A hydraulic motor hangs inside a steel tube in the middle of a smoke fan's duct, and needs a mount at the tube's end. The tube is 280 mm outside with a 3 mm wall. The motor has a 125 mm centring spigot and four M12 screws on a 160 mm circle, at 45 degrees to its axes, all put in from inside the tube. Its shaft points out and carries a rotor of about 30 kg, which turns at 2,000 rpm; the rotor's hub is as wide as the tube and begins 27 mm beyond the motor's mounting face. Peak torque is 235 N m. Thirty a year.

The rotor's hub leaves 27 mm behind it, and nuts there would be out of reach once it is on. The mount is therefore a tapped disc of 12 mm S235 plate, which gives the M12 screws 12 mm of thread and keeps 15 mm clear of the hub.

It is 280 mm across, as wide as the tube, and closes the tube's end; the seam runs round the joint. The torque puts only 235 / 0.08 / 4 = 730 N on each screw.

What matters is that the rotor runs central in its duct. So the outline and screw holes are laser-cut, but the 125 mm bore is milled to fit the spigot. Four 6.5 mm holes, set between the screws, hold the disc while that is done.

CAD program (CadQuery, mm):

```python
"""Motor plate."""

import cadquery as cq

FIXTURE_D, FIXTURE_RIM = 6.5, 24  # holes that hold a plate while its pilot bore is milled
POD_R = 140
MOTOR_PLATE_T = 12
FAN_PILOT_D = 125
FAN_BOLT_R = 80

result = (
    cq.Workplane("XY")
    .circle(POD_R)
    .circle(FAN_PILOT_D / 2)
    .polarArray(FAN_BOLT_R, 45, 360, 4)
    .circle(12 / 2)
    .polarArray(FAN_PILOT_D / 2 + FIXTURE_RIM, 0, 360, 4)
    .circle(FIXTURE_D / 2)
    .extrude(MOTOR_PLATE_T)
)
```
